A ceramic tube, 20 mm outside and 10 mm inside, is the plunger of a 155 bar water pump. Something must clamp it to its steel rod from the wet end.

Take the front face of the 1 mm copper gasket on the tube as the datum:
- The gasket is 14 mm across.
- The rod reaches up the tube's bore and ends 25 mm below the datum. It has an M6 thread there, 14 mm deep.
- A second seal in the tube's bore, an O-ring 8 × 1.25 mm with a 1 mm backup ring behind it, must be held too.
- At full stroke the chamber leaves 7 mm ahead of the datum, in a bore of 21.5 mm.

The return stroke pulls with an assumed 0.3 kN, 950 times a minute. Water reaches 71 °C. A fitter must be able to undo the part with a normal socket. 18,000 are needed each year.

This is a special screw, so I make it as screws are made: cold headed from 304 stainless wire, with groove and thread rolled. Turning it from bar would cut away most of the metal around a long thin shank.

The hexagon is 13 mm across flats and 4 mm high. It measures 15 mm over its corners, inside a 21.5 mm chamber, and leaves 3 mm at full stroke. The body below is 9.9 mm in diameter and centres itself in the tube's bore. A groove 8 mm in diameter, from 5 to 8 mm down, takes the O-ring, with the backup ring on the side away from the pressure.

The body ends at 20 mm, 5 mm short of the rod, so it can't bottom before the gasket is squeezed. From there an M6 shank runs to 35 mm and engages the rod by 10 mm.

The part in FreeCAD (millimetres):

```python
"""Plunger retainer."""

import math
import FreeCAD as App
import Part
from FreeCAD import Vector

SPIGOT = 10
RETAINER_AF, RETAINER_H, RETAINER_BODY, RETAINER_L, RETAINER_GROOVE = 13, 4, 20, 35, (8, 5, 8)


def slope(angle):
    return math.tan(math.radians(angle))


def hexagon(af, h):
    """A hexagon with its top corners turned off."""
    radius = af / math.cos(math.radians(30)) / 2
    points = [
        Vector(radius * math.cos(math.radians(a)), radius * math.sin(math.radians(a)), 0)
        for a in range(0, 360, 60)
    ]
    prism = Part.Face(Part.makePolygon(points + points[:1])).extrude(Vector(0, 0, h))
    return prism.common(Part.makeCone(af * 0.47 + h / slope(25), af * 0.47, h))


def make_plunger_retainer():
    r, (groove, top, bottom) = (SPIGOT - 0.1) / 2, RETAINER_GROOVE
    body = [
        Part.makeCylinder(r, top, Vector(0, 0, -top)),
        Part.makeCylinder(groove / 2, bottom - top, Vector(0, 0, -bottom)),
        Part.makeCylinder(r, RETAINER_BODY - 3 - bottom, Vector(0, 0, 3 - RETAINER_BODY)),
        Part.makeCone(3, r, 3, Vector(0, 0, -RETAINER_BODY)),
        Part.makeCylinder(3, RETAINER_L - 0.5 - RETAINER_BODY, Vector(0, 0, 0.5 - RETAINER_L)),
        Part.makeCone(2.5, 3, 0.5, Vector(0, 0, -RETAINER_L)),
    ]
    return hexagon(RETAINER_AF, RETAINER_H).multiFuse(body).removeSplitter()


result = make_plunger_retainer()
Part.show(result)
```
